Please design the shaft of a 57 mm stepper motor: 1 N m, 1,200 rpm, 3,000 a year.

Positions are from the motor's mounting face, rearward positive. Two 608 bearings (8 mm bore, 7 wide) sit at 0.5 to 7.5 and 46 to 53 mm. The rotor, from 11.5 to 42 mm, is two steel cups of 11 mm bore with an axially magnetised disc between them. Each cup grips over 5 mm at its outer end and must not slip.

In front, a clamping hub of 8 mm bore covers -15 to -3.5 mm, and the driven screw ends at -26.5. At the rear, a disc magnet of 6 x 2.5 mm turns with the shaft and faces an angle sensor's board at 61.5 mm.

The shaft joins the two rotor cups. A magnetic steel would short the disc magnet between them, so I use 303 stainless, which is nearly non-magnetic and turns well. Both ends are turned from bright bar, then all seats are ground in one holding, because the rotor must run true.

- The middle is 11.035 across, a 0.035 press fit in the cups. It is 38.5 long, and its ends are the shoulders that place both bearings.
- The bearing seats are 8.006.
- The front end is 7.99, so the hub slides on before it is clamped. It stands 20.6 ahead of the face, which covers the hub and clears the screw. At 1 N m its shear is 16 x 1,000 / (π x 7.99³) = 10 MPa.
- A cup of 6.1 x 2 in the rear end centres the glued magnet.

The total length is 78.6 mm.

CAD program (FreeCAD, mm):

```python
"""Motor shaft. x = 0 is its front end and x runs rearward; the motor's mounting face lies at x = SHAFT_OUT, 20.6."""

import FreeCAD as App
import Part
from FreeCAD import Vector

HOUSING_X = 24
HOUSING_L = 228.5
KIT_L = 44.5
FRONT_L = 10.5
STACK_L = 32.5
BALL_W = 7
FRONT_SEAT = 0.5
REAR_SEAT = 3
SHAFT_OUT, SHAFT_TAIL, SHAFT_MIDDLE_D, SHAFT_SEAT_D, SHAFT_END_D = 20.6, 12, 11.035, 8.006, 7.99
MAGNET_CUP = (6.1, 2)  # diameter, depth
HOUSING_END = HOUSING_X + HOUSING_L
MOTOR_X = HOUSING_END + KIT_L
STACK_X = MOTOR_X + FRONT_L
REAR_X = STACK_X + STACK_L
SHAFT_STEP = SHAFT_OUT + FRONT_SEAT + BALL_W
SHAFT_MIDDLE_L = REAR_X + REAR_SEAT - (MOTOR_X + FRONT_SEAT + BALL_W)
SHAFT_L = SHAFT_STEP + SHAFT_MIDDLE_L + SHAFT_TAIL


def half_section(points):
    """Half the section of a round piece: (x, radius)."""
    return Part.Face(Part.makePolygon([Vector(x, r, 0) for x, r in points + points[:1]]))


end, seat, middle, step = SHAFT_END_D / 2, SHAFT_SEAT_D / 2, SHAFT_MIDDLE_D / 2, SHAFT_STEP + SHAFT_MIDDLE_L
shaft = half_section([(0, 0), (0, end - 0.5), (0.5, end), (SHAFT_OUT, end), (SHAFT_OUT, seat), (SHAFT_STEP, seat), (SHAFT_STEP, middle - 0.3), (SHAFT_STEP + 0.3, middle),
                      (step - 0.3, middle), (step, middle - 0.3), (step, seat), (SHAFT_L - 0.3, seat), (SHAFT_L, seat - 0.3), (SHAFT_L, 0)]).revolve(Vector(0, 0, 0), Vector(1, 0, 0), 360)

cup_d, cup_depth = MAGNET_CUP
shaft = shaft.cut(Part.makeCylinder(cup_d / 2, cup_depth, Vector(SHAFT_L - cup_depth, 0, 0), Vector(1, 0, 0)))

result = shaft
Part.show(result)
```
